- Function: a soft layer between the wearer's knee and the flat plastic plate that covers a knee drive.
- Coordinates start at the joint's axis, X toward the plate's flat end.
- The plate has a round nose of 72 mm radius and ends at X = 100. Its flanks are arcs of 200 mm radius that run on smoothly from the nose at X = 0, and its two end corners have a radius of 16 mm.
- Two M4 button heads, 7.6 mm wide and 2.2 mm high, stand on the plate at 60 mm radius, 48 and 78 degrees from X. On the other knee they are mirrored across X.
- Two more heads stand at X = 93, Y = ±25.5.
- Three strips, 102 x 16 x 2 mm, are glued on top from X = -41 to 61, at Y = -32, 0 and 32.
- The knee leans on it in each step. It meets clothing, sweat and disinfectant wipes.
- 100 a year, for left and right knees together.

A flat foam piece is enough here, since the plate behind it is flat and stiff. It is cut from 4 mm sheet and glued on.

The outline follows the plate 5 mm inside its edge, so the foam stays off the rounded rim where it would peel, and runs on to X = 95. If it stopped level with the ends of the strips, at X = 61, the two heads at X = 93 would stand on bare plate, 28 mm beyond the foam. If it stopped just short of them, they would have foam on one side only, and a soft leg sinks in past such an edge.

The openings for the screw heads are 9 mm wide, 0.7 mm clear all round. Those at 48 and 78 degrees are cut on both sides of the X axis, although each knee uses only one side, so one piece fits left and right. The pair at 78 degrees keeps 3.4 mm of foam between it and the edge. The pair at X = 93 lies so near the edge that it becomes open notches, with foam on both sides that reaches 2 mm past the middle of the heads. Pad and strips together are 6 mm thick, which leaves the 2.2 mm heads 3.8 mm below the tops of the strips.

The strips alone don't keep the leg off the heads, for the heads stand beside them. It is the pad next to the heads that counts: at 2 mm they would rise 0.2 mm above it, and the leg could press on them in each step. At 4 mm the foam beside each head stands 1.8 mm above it, and stays above it until it is squeezed by 45%.

The part in build123d (millimetres):

```python
"""Drive pad."""

import math
from build123d import *

DRIVE_R, FLANK_R, TAIL, TAIL_R = 72, 200, 100, 16
PAD_THICK = 4  # the screw heads beside it are 2.2 high
PAD_INSET = 5
POST_R = 60
POST_ANGLES = (48, 78)
COVER_SCREW = (93, 25.5)


def polar(radius, angle):
    return radius * math.cos(math.radians(angle)), radius * math.sin(math.radians(angle))


def paired(*points):
    """Points and their mirror images across the X axis."""
    return [(x, side * y) for x, y in points for side in (1, -1)]


def discs(diameter, points=((0, 0),), bore=0):
    with BuildSketch() as sketch:
        with Locations(*points):
            Circle(diameter / 2)
            if bore:
                Circle(bore / 2, mode=Mode.SUBTRACT)
    return sketch.sketch


def pad(sketch, start, end, mode=Mode.ADD, plane=Plane.XY):
    """Extrudes a sketch between two heights over a plane, into the part that is being built."""
    extrude(plane.offset(start) * sketch, amount=end - start, dir=plane.z_dir, mode=mode)


def egg(inset=0):
    """The outline of a drive: a round nose, two swept flanks and a flat tail."""
    nose, flank, tail = DRIVE_R - inset, FLANK_R - inset, TAIL - inset
    half = math.sqrt(flank**2 - tail**2) - (FLANK_R - DRIVE_R)
    with BuildSketch() as sketch:
        with BuildLine():
            CenterArc((0, 0), nose, 90, 180)
            RadiusArc((0, -nose), (tail, -half), -flank)
            Line((tail, -half), (tail, half))
            RadiusArc((tail, half), (0, nose), -flank)
        make_face()
        fillet(sketch.vertices().group_by(Axis.X)[-1], TAIL_R - inset)
    return sketch.sketch


POSTS = [polar(POST_R, angle) for angle in POST_ANGLES]
thickness = PAD_THICK

with BuildPart() as cushion:
    pad(egg(PAD_INSET), 0, thickness)
    pad(discs(9, paired(*POSTS, COVER_SCREW)), 0, thickness, Mode.SUBTRACT)

result = cushion.part
```
